Between a belt axis's drive housing and its coupling housing lies a plate that holds the drive shaft's upper bearing. Datum: the shaft's axis and the drive housing's top face; x points away from the slide.

Below, the drive housing has a 32.02 mm bore. Above, the coupling housing stands on the plate at height 6, from x = -28.3 to 27, and has a 38.12 mm bore. Four M4 screws at x = ±18, y = ±17 clamp all three. The bearing is a 6000 (26 x 10 x 8), its underside at -2.5. It alone fixes the shaft lengthwise and carries about 130 N of belt pull.

The drive housing is 60 wide and starts at x = -36.3. There a 37 mm steel strip ends, its top at -0.4, under a 5 x 36 x 1.5 clamping plate centred at x = -33.1 that must be pressed down from above. The slide comes as near as x = -36.8. 6,000 a year.

This plate sets the line between pulley and motor, so both pilots and the bearing seat are cut on one casting. Apart from its holes, the rest stays as cast in A380 and is painted.

The lower pilot is 31.98 mm and 4 mm deep, the upper one 38.08 mm and 2.5 mm high. Each has 0.04 mm of play in its bore.

The 26 mm seat ends on a lip 1.5 mm thick, which carries the outer ring from below. A circlip groove, 27.2 mm across, holds it from above, so the bearing is fixed both ways without a cover.

The plate covers the full 60 mm width and runs forward to x = -36.3. A shallow recess there gives the strip's clamping plate room up to height 1.4. Two M4 set screws at y = ±8.2 press it down, in 4.6 mm of thread. They stand ahead of the coupling housing, so a key reaches them at any time.

The part in build123d (millimetres):

```python
"""Bearing plate. x and y run from the shaft's axis; the drive housing's top face, the datum for heights, lies at z = 59.5."""

import math
from dataclasses import dataclass
from build123d import *

length, width, height = 603, 60, 59.5
drive_x = 639.3
strip_w = 37
strip_to = length + 6
presser_w = 36
presser_room = 60.9
stock = 0.4
housing_front, housing_rear, plate_top = length - drive_x, 27, 65.5
plate_set_x, plate_set_y = housing_front + 3.2, 8.2
lower_pilot = 32
upper_pilot = 38.08
lower_pilot_z = 55.5
upper_pilot_z = 68
top_bearing_z = 57
bell_screws = [(x, y) for x in (-18, 18) for y in (-17, 17)]
WAYS = {"+X": (1, 0, 0), "-X": (-1, 0, 0), "+Y": (0, 1, 0), "-Y": (0, -1, 0), "+Z": (0, 0, 1), "-Z": (0, 0, -1)}
THREADS = {2.5: (0.45, 2.05), 3: (0.5, 2.5), 4: (0.7, 3.3), 5: (0.8, 4.2), 6: (1, 5), 9.728: (0.907, 8.8)}  # pitch, tap drill; 9.728 is G1/8
UP, DOWN = (Align.CENTER, Align.CENTER, Align.MIN), (Align.CENTER, Align.CENTER, Align.MAX)
CUT = Mode.SUBTRACT


@dataclass
class Holes:
    """Like holes whose mouths face one way. kind: drill, flat (flat-bottomed), mill (a shallow fitting seat), tap, ream, bore, or lead for the chamfer alone; lead: the 45 degree chamfer at the mouth."""
    side: str
    spots: list
    d: float
    depth: float
    kind: str = "drill"
    lead: float = 0
    through: bool = False
    drilled: float = 0

    def __post_init__(self):
        if self.kind == "tap" and not self.drilled:
            self.drilled = self.depth + (0 if self.through else 2.5 * THREADS[self.d][0])


def drill(*sets):
    """Cuts holes in the piece that is being built."""
    for holes in sets:
        with Locations(*[Plane(spot, z_dir=WAYS[holes.side]) for spot in holes.spots]):
            Cylinder(holes.d / 2, holes.depth, align=DOWN, mode=CUT)
            if holes.drilled > holes.depth:
                Cylinder(THREADS[holes.d][1] / 2, holes.drilled, align=DOWN, mode=CUT)
            if holes.lead:
                Cone(holes.d / 2, holes.d / 2 + holes.lead, holes.lead, align=DOWN, mode=CUT)


def peg(side, spots, d, h, draft=2.5, mode=Mode.ADD):
    """Drafted bosses or cored holes: d across at their spots, narrowing toward side."""
    with Locations(*[Plane(spot, z_dir=WAYS[side]) for spot in spots]):
        Cone(d / 2, d / 2 - h * math.tan(math.radians(draft)), h, align=UP, mode=mode)


def level(z, way=1):
    """A level sketch plane that faces up, or down with its v along -y."""
    return Plane((0, 0, z), x_dir=(1, 0, 0), z_dir=(0, 0, way))


def span(u0, u1, v0, v1, r=0, mode=Mode.ADD):
    """A rectangle between limits in the sketch that is being drawn."""
    with Locations(((u0 + u1) / 2, (v0 + v1) / 2)):
        if r:
            RectangleRounded(abs(u1 - u0), abs(v1 - v0), r, mode=mode)
        else:
            Rectangle(abs(u1 - u0), abs(v1 - v0), mode=mode)


def outline(points, mode=Mode.ADD):
    """A polygon through points, in either sense."""
    turn = sum(a[0] * b[1] - a[1] * b[0] for a, b in zip(points, points[1:] + points[:1]))
    Polygon(*(points if turn > 0 else points[::-1]), align=None, mode=mode)


def turned(points):
    """A body of revolution about z from (radius, z) points."""
    with BuildPart() as body:
        with BuildSketch(Plane.XZ):
            outline(points)
        revolve(axis=Axis.Z)
    return body.part


strip_bed = (strip_to - drive_x + 0.5, strip_w / 2 + 0.5)


def cast_bearing_plate():
    with BuildPart() as plate:
        with BuildSketch(level(height)):
            span(housing_front, housing_rear, -width / 2, width / 2, 0.6)
        extrude(amount=plate_top - height, taper=1.5)
        peg("+Z", [(0, 0, plate_top)], upper_pilot + 2 * stock, upper_pilot_z - plate_top, 3)
        peg("-Z", [(0, 0, height)], lower_pilot + 2.5 * stock, height - lower_pilot_z, 3)
        peg("-Z", [(0, 0, upper_pilot_z)], 25.5, upper_pilot_z - top_bearing_z - stock, 2.5, CUT)
        peg("-Z", [(0, 0, top_bearing_z + stock)], 21, top_bearing_z + stock - lower_pilot_z, 5, CUT)
        with BuildSketch(level(height)):  # room for the strip's clamp
            span(housing_front - 2, strip_bed[0], -presser_w / 2 - 0.5, presser_w / 2 + 0.5, 0.8)
        extrude(amount=presser_room - height, taper=5, mode=CUT)
    return plate.part


plate_holes = [Holes("+Z", [(0, 0, upper_pilot_z)], 26, upper_pilot_z - top_bearing_z, "bore", 0.4),  # for the 6000 bearing
               Holes("+Z", [(x, y, plate_top) for x, y in bell_screws], 4.5, plate_top - height, through=True),
               Holes("+Z", [(plate_set_x, y, plate_top) for y in (-plate_set_y, plate_set_y)], 4, plate_top - presser_room, "tap", through=True)]
clip_z, clip_groove_d, clip_groove_w = top_bearing_z + 8, 27.2, 1.3  # DIN 472 groove for a 26 bore

casting = cast_bearing_plate()
with BuildPart() as plate:
    add(casting)
    for d, z0, z1, way in ((upper_pilot, plate_top, upper_pilot_z, 1), (lower_pilot - 0.02, height, lower_pilot_z, -1)):
        add(turned([(d / 2, z0), (d / 2 + 2, z0), (d / 2 + 2, z1), (d / 2 - 0.4, z1), (d / 2, z1 - way * 0.4)]), mode=CUT)
    drill(*plate_holes)
    with Locations((0, 0, clip_z)):
        Cylinder(clip_groove_d / 2, clip_groove_w, align=UP, mode=CUT)

result = plate.part
```
